- Buoyancy for the flooded front of a pitching tail. Two identical blocks stand side by side between plates 62.4 mm apart.
- Datum: pitch axis, x aft, z up.
- A round fork nose of 23 mm radius turns about the pitch axis between the plates.
- A servo and its crank fill the space from x 44.5 aft, up to z 16.5. The servo's cable runs underneath.
- Shell bosses begin at x 87.
- Beside the plates, the shell's inside is about 53 mm above and below the axis at x 0, 47 mm at x 43 and 37 mm at x 84.
- Submerged to 10 m, fresh or salt.
- Quantity: 60 a year.

Each block is 31.2 mm thick, half the distance between the plates, so two fill the width. All its edges are square to one face, and it can be routed from a sheet of rigid closed-cell foam that keeps its volume at depth.

The front carries a half-round cut of 26 mm radius, 3 mm clear of the fork's round nose. From there to x 43 the block uses the full height, tapering from 52 to 45 mm either side of the axis to stay inside the shell.

Further aft only an upper arm continues. Its underside is at z 17.5, 1 mm above the crank's circle, and it ends at x 84, 3 mm ahead of the bosses. The space below the servo stays empty for the cable. The inner corner has a 5 mm radius for the cutter.

The part in CadQuery (millimetres):

```python
"""Knuckle float. Two fill the room between the side plates, round the fork's nose and over the fluke servo. Drawn lying on its side: from the pitch axis X runs aft and Y up, and Z runs across the tail."""

import cadquery as cq

SWING_Z = 31.2
FLOAT_CORNER = 5
KNUCKLE_FLOAT, KNUCKLE_FLOAT_X, KNUCKLE_FLOAT_HIGH, KNUCKLE_FLOAT_WAY = SWING_Z, (0, 43, 84), (52, 45, 36), (52, 17.5)  # way for the fork, and height over the crank

(front, middle, back), high, (way, low) = KNUCKLE_FLOAT_X, KNUCKLE_FLOAT_HIGH, KNUCKLE_FLOAT_WAY
foam = (
    cq.Workplane("XY")
    .polyline([(front, -high[0]), (middle, -high[1]), (middle, low), (back, low), (back, high[2]), (middle, high[1]), (front, high[0])])
    .close()
    .extrude(KNUCKLE_FLOAT)
    .edges(cq.selectors.NearestToPointSelector((middle, low, KNUCKLE_FLOAT / 2)))
    .fillet(FLOAT_CORNER)
    .cut(cq.Workplane("XY").circle(way / 2).extrude(KNUCKLE_FLOAT))
)

result = foam
```
